Two steel bars carry the sliding carriage of a sprue picker, with an aluminium beam beside each. At the rear all four are fixed to a yoke; this part ties their front ends. Datum: midway between the bars.

- Bars: 20 mm, at ±92 mm, ends tapped M12. They alone set the distance to the yoke.
- Beams: 26 wide × 48 high, 5 mm corners, at ±133 mm, ending 0.5 mm short of the bars. Each has two holes for 5 × 20 mm dowels, 19 mm above and below its middle.
- An air cylinder runs forward past this part, 92 mm to one side and 41 mm up. Its 42 mm cap must pass at assembly.
- Loads: 217 N up on one bar and down on the other; 790 N along one bar when the carriage stops.
- It faces the operator.
- 400 a year.

The job is to make each beam share its bar's load across 41 mm, so the part is a stiff plate: 306 mm long, 56 mm high at its wings and 20 mm thick, milled from 6061 flat bar. No casting pattern is needed for so flat a shape.

Bars and beams sit in pockets 3 mm deep. The bars bottom there, while the shorter beams do not, so the frame cannot be forced out of square. Dowels pressed into the pocket floors hold the beams.

The M12 screws sit in seats 12 mm deep in the front, which leaves a 5 mm floor under them. A notch of 32 mm radius lets the cylinder's cap pass with about 1 mm to spare, and 46 mm of the wing's height remains below it. The notch is repeated on the other side, so either wing can take the cylinder.

Between the wings the plate bows down to 45 mm below the bars. The front edge is rounded to 3 mm for the operator's hands.

The model, in FreeCAD:

```python
"""End plate, drawn lying on its rear face: x runs across and y up from midway between the bars, z forward from the rear face."""

import FreeCAD as App
import Part
from FreeCAD import Vector
from math import radians, sqrt, tan

SIDES = (1, -1)
LEAD = 0.5  # lead-in chamfer on bores and shaft ends
CLEAR = {3: 3.4, 4: 4.5, 5: 5.5, 6: 6.6, 8: 9, 10: 11, 12: 13.5}  # ISO 273 medium
BAR_X, BAR_D = 92, 20
END_T = 20
END_RECESS = 3
END_L, END_H, END_CROWN_R, END_EDGE_R = 306, 56, 100, 3
BOW_R, BOW_DROP, THROAT_R, THROAT_DROP, THROAT_W = 88, 45, 90, 25, 92
NOTCH_R, NOTCH_AT = 32, (88, 50)
END_SINK_D, END_SINK = 22, 12
BEAM_X, BEAM_W, BEAM_H, BEAM_R = 133, 26, 48, 5
BEAM_PORT_Z = 19
BEAM_DOWEL = (5, 20)


def arc(start, centre, end):
    """The shorter arc about centre from start to end."""
    out = (start + end) * 0.5 - centre
    middle = centre + out * ((start - centre).Length / out.Length)
    return Part.Arc(start, middle, end).toShape()


def touch(centre, r, other):
    """The point of a circle on the ray from its centre through other."""
    out = other - centre
    return centre + out * (r / out.Length)


def bore(d, depth, lead):
    """A flat-floored hole that enters at the origin and runs along z."""
    r = d / 2
    mouth = Part.makeCone(r + lead, r, lead)
    return mouth.fuse(Part.makeCylinder(r, depth - lead, Vector(0, 0, lead)))


BEAM_PORTS = [(sx * BEAM_X, sz * BEAM_PORT_Z) for sx in SIDES for sz in SIDES]


def end_plate_outline():
    """Two wings and the bow between them, notched for the kick cylinder on either side."""
    h, w = END_H / 2, THROAT_W / 2
    crown = Vector(END_L / 2 - END_CROWN_R, 0, 0)
    bow = Vector(0, BOW_R - BOW_DROP, 0)
    throat = Vector(0, THROAT_R - THROAT_DROP, 0)
    notch = Vector(NOTCH_AT[0], NOTCH_AT[1], 0)

    # centres of the corner fillets
    r_tip, r_root, r_lip, r_bow, r_notch = 4, 14, 10, 40, 10
    tip_x = crown.x + sqrt((END_CROWN_R - r_tip) ** 2 - (h - r_tip) ** 2)
    low_tip = Vector(tip_x, r_tip - h, 0)
    high_tip = Vector(tip_x, h - r_tip, 0)
    root_x = w - r_root
    root = Vector(root_x, throat.y - sqrt((THROAT_R - r_root) ** 2 - root_x ** 2), 0)
    lip = Vector(w + r_lip, h - r_lip, 0)
    blend_y = -h - r_bow
    blend = Vector(sqrt((BOW_R + r_bow) ** 2 - (bow.y - blend_y) ** 2), blend_y, 0)
    reach = sqrt((NOTCH_R + r_notch) ** 2 - (notch.y - h + r_notch) ** 2)
    outer = Vector(notch.x + reach, h - r_notch, 0)
    inner = Vector(notch.x - reach, h - r_notch, 0)

    # each point with the centre of the arc that leads on from it, None for a line
    path = [
        (touch(bow, BOW_R, blend), blend),
        (Vector(blend.x, -h, 0), None),
        (Vector(tip_x, -h, 0), low_tip),
        (touch(crown, END_CROWN_R, low_tip), crown),
        (touch(crown, END_CROWN_R, high_tip), high_tip),
        (Vector(tip_x, h, 0), None),
        (Vector(outer.x, h, 0), outer),
        (touch(notch, NOTCH_R, outer), notch),
        (touch(notch, NOTCH_R, inner), inner),
        (Vector(inner.x, h, 0), None),
        (Vector(lip.x, h, 0), lip),
        (Vector(w, lip.y, 0), None),
        (Vector(w, root.y, 0), root),
        (touch(throat, THROAT_R, root), throat),
    ]

    def flip(v):
        return Vector(-v.x, v.y, 0)

    # the left side runs back from the throat to the bow
    points = [point for point, _ in path]
    centres = [centre for _, centre in path]
    points += [flip(point) for point in reversed(points)]
    centres += [centre and flip(centre) for centre in reversed(centres[:-1])] + [bow]

    edges = []
    for start, centre, end in zip(points, centres, points[1:] + points[:1]):
        if centre is None:
            edges.append(Part.LineSegment(start, end).toShape())
        else:
            edges.append(arc(start, centre, end))
    return Part.Face(Part.Wire(edges))


def beam_pockets():
    width, height = BEAM_W + 0.6, BEAM_H + 0.6
    pockets = []
    for s in SIDES:
        box = Part.makeBox(width, height, END_RECESS, Vector(s * BEAM_X - width / 2, -height / 2, 0))
        upright = [e for e in box.Edges if e.BoundBox.ZLength > END_RECESS / 2]
        pockets.append(box.makeFillet(BEAM_R + 0.2, upright))
    return pockets


def dowel_hole():
    """A reamed hole with its drilled core and point, along z from the origin."""
    d, depth = BEAM_DOWEL[0] - 0.02, BEAM_DOWEL[1] / 2
    core = round(d - 0.2, 1)
    deep = depth + 1
    return bore(d, depth, 0.3).multiFuse([
        Part.makeCylinder(core / 2, deep - depth, Vector(0, 0, depth)),
        Part.makeCone(core / 2, 0, core / 2 * tan(radians(31)), Vector(0, 0, deep)),
    ])


part = end_plate_outline().extrude(Vector(0, 0, END_T))
part = part.makeFillet(END_EDGE_R, [e for e in part.Edges if e.CenterOfMass.z > END_T - 0.01])

for pocket in beam_pockets():
    part = part.cut(pocket)

sink = bore(END_SINK_D, END_SINK, 1).rotated(Vector(0, 0, 0), Vector(1, 0, 0), 180)
recess = bore(BAR_D + 0.1, END_RECESS, LEAD)
for s in SIDES:
    part = part.cut(Part.makeCylinder(CLEAR[12] / 2, END_T, Vector(s * BAR_X, 0, 0)))
    part = part.cut(sink.translated(Vector(s * BAR_X, 0, END_T)))
    part = part.cut(recess.translated(Vector(s * BAR_X, 0, 0)))

dowel = dowel_hole()
for x, z in BEAM_PORTS:
    part = part.cut(dowel.translated(Vector(x, z, END_RECESS)))

result = part.removeSplitter()
Part.show(result)
```
